- The clear front of a small round pressure gauge. It also has to keep the loose dial from lifting.
- Datum: the dial's printed face; forward is positive.
- Dial: 38 mm diameter, markings within 29 mm.
- Case: ABS, 41 outside. Its mouth is 38.4 to 38.6 wide and its rim stands at 1.8. Inside the mouth a groove 39.1 wide runs from 0.4 to 0.85, with sloped sides.
- Pointer: sweeps a 14.6 mm radius; the shaft's end stands at 1.6.
- Pushed in by hand as the last step of assembly, with no adhesive that could fog it.
- Workshop dust, fingers, 0 to 50 °C. 50,000 a year.

Clarity and scratch resistance favour acrylic, but acrylic is brittle, so the snap must be shallow. The window is moulded as a shallow cup.

Its skirt is 38.3 mm outside and reaches down to the dial's face, where it presses on the margin beyond the markings. A bead of 39.1 mm springs into the case's groove. It passes the 38.4 mm mouth with 0.34 mm of interference on the radius. The solid front keeps the skirt from shrinking, so the softer ABS case takes nearly all of that. Both flanks of the bead slope, but an unbroken one does not go in by hand. Stretching the case's 1.3 mm wall all round by 0.34 / 19.2 = 1.8% takes some 400 to 600 N outward; with the lower flank at 35° and friction of 0.3, that means a push of 500 N or more, where thumbs give about 100 N. So the bead is cut to three lengths of 5 mm, evenly spaced, and the case goes out of round between them. There it comes in by up to 0.3 mm, and a skirt of 38.3 mm all round would leave it only 0.05 mm, so between the lengths the skirt is 0.3 mm smaller on the radius, 37.7 mm outside; the push falls to roughly 80 N. Bending strains the case's wall by less than 1%, which it bears for a single push. Three slides in the mould form the bead, since acrylic is too brittle to be stripped over an undercut.

The front is 1.5 mm thick, with its inner face at 2.8 mm, which clears the shaft's end by 1.2 mm. A 41.4 mm flange rests on the rim and covers the joint against dust. Its front edge is rounded by 0.8 mm.

The part in OpenSCAD (millimetres):

```openscad
// Window. Levels count forward from a point 64.7 mm behind the dial's printed face.

$fn = 180;

CASE_D = 41;
CASE_RIM = 66.5;
WINDOW_FACE = 69;
DIAL_Z = 63.5;
DIAL_T = 1.2;
DIAL_D = 38;
BEADS = 3;
BEAD_L = 5;
BEAD_ROOM = 0.3; // between the beads, where the case comes in as they pass its mouth

function unit(v) = v / norm(v);

// The arc of radius r that replaces corner p between its neighbours a and b
function arc(a, p, b, r) =
    let (
        u = unit(a - p),
        v = unit(b - p),
        half = acos(u * v) / 2,
        centre = p + unit(u + v) * r / sin(half),
        first = p + u * r / tan(half) - centre,
        start = atan2(first.y, first.x),
        sweep = sign(cross(-u, v)) * (180 - 2 * half),
        steps = ceil($fn / 4)
    )
    [for (i = [0 : steps])
        let (angle = start + sweep * i / steps)
        centre + r * [cos(angle), sin(angle)]];

// A closed outline; a third number rounds that corner.
module profile(points) {
    n = len(points);
    xy = [for (p = points) [p[0], p[1]]];
    polygon([for (i = [0 : n - 1])
        each len(points[i]) == 3
            ? arc(xy[(i + n - 1) % n], xy[i], xy[(i + 1) % n], points[i][2])
            : [xy[i]]]);
}

// Its skirt holds the dial down and snaps into the case
skirt = DIAL_D / 2 + 0.15;
foot = DIAL_Z + DIAL_T;

// Short lengths, so that the case can go out of round; they narrow outward to free the mould's slides
module beads() {
    intersection() {
        rotate_extrude()
            profile([
                [skirt - 0.6, CASE_RIM + 0.5],
                [skirt, CASE_RIM + 0.5],
                [skirt, foot + 1.45],
                [skirt + 0.39, foot + 0.85],
                [skirt + 0.39, foot + 0.7],
                [skirt - 0.1, foot],
                [skirt - 0.6, foot]
            ]);
        linear_extrude(height = WINDOW_FACE)
            for (k = [0 : BEADS - 1])
                rotate([0, 0, k * 360 / BEADS])
                    polygon([
                        [15, -BEAD_L / 2 - 0.3],
                        [CASE_D / 2, -BEAD_L / 2],
                        [CASE_D / 2, BEAD_L / 2],
                        [15, BEAD_L / 2 + 0.3]
                    ]);
    }
}

module window() {
    rotate_extrude()
        profile([
            [0, WINDOW_FACE],
            [CASE_D / 2 + 0.2, WINDOW_FACE, 0.8],
            [CASE_D / 2 + 0.2, CASE_RIM],
            [skirt - BEAD_ROOM, CASE_RIM],
            [skirt - BEAD_ROOM, foot],
            [18, foot],
            [17.9, WINDOW_FACE - 1.5, 0.5],
            [0, WINDOW_FACE - 1.5]
        ]);
    beads();
}

window();
```
